Keep thirty balls evenly spaced in a thin bearing that runs on an oval cam. The balls' plane is z = 0; the motor side is positive.

Balls are 5.556 mm, on a mean circle of 72.5 that stands 0.8 mm out of round. The oval turns inside, so each ball moves in and out, and runs up to 0.4 mm ahead of or behind even spacing. The inner race reaches out to radius 34.55 at its highest, and the outer race comes in to 37.9 at its lowest.

The part is pushed in from behind, after the balls are in place. Behind it, at z = −6, a lip on the cam out to radius 36 is the only stop. It turns at about 900 rpm in grease and carries only the balls' push. Volume is 3,000 a year.

Since the balls are already in, the cage is a comb: a closed ring at the back with prongs between the balls. It is moulded in PA6-GF30 and draws straight out of the mould.

The wall is 2.6 mm, from radius 34.95 to 37.55. That leaves 0.4 mm to the inner race and 0.35 to the outer where each comes closest. The pockets are open inward and outward, so the balls can follow the oval.

Each pocket is 6.4 mm wide, 0.42 mm clear on each side of a centred ball, just over the 0.4 it wanders. Prongs are then about 1.2 mm thick and end 1 mm past the balls' plane.

The back stands 5.5 mm behind the balls, 0.5 from the cam's lip, which catches its inner edge. Both walls draft by 1° toward the tips. The gate is on the back, outside radius 36, where nothing rubs.

CAD program (CadQuery, mm):

```python
"""Ball cage. Here z = 0 is its back, and the balls' plane lies at z = 5.5; the prongs point to the motor side, which is positive."""

import math
import cadquery as cq

BALLS = 30
BALL_PCD = 72.5
CAGE_W, CAGE_BACK, CAGE_TIP, CAGE_DRAFT = 2.6, 5.5, 1, 1  # back and tips from the balls' plane
CAGE_POCKET = 6.4  # on the oval a ball runs 0.4 ahead of the round cage, and as much behind

height = CAGE_BACK + CAGE_TIP
taper = height * math.tan(math.radians(CAGE_DRAFT))
inner, outer = (BALL_PCD - CAGE_W) / 2, (BALL_PCD + CAGE_W) / 2
cage = (
    cq.Workplane("XZ")
    .polyline([(inner, 0), (outer, 0), (outer - taper, height), (inner + taper, height)])
    .close()
    .revolve(360, (0, 0, 0), (0, 1, 0))
)
pocket = (  # open inward and outward, so that the balls can follow the oval
    cq.Workplane("YZ")
    .center(0, CAGE_BACK + CAGE_POCKET / 2)
    .slot2D(2 * CAGE_POCKET, CAGE_POCKET, 90)
    .extrude(CAGE_W, both=True)
)
pockets = (
    cq.Workplane("XY")
    .polarArray(BALL_PCD / 2, 90, 360, BALLS)
    .eachpoint(lambda loc: pocket.val().moved(loc))
)

result = cage.cut(pockets)
```
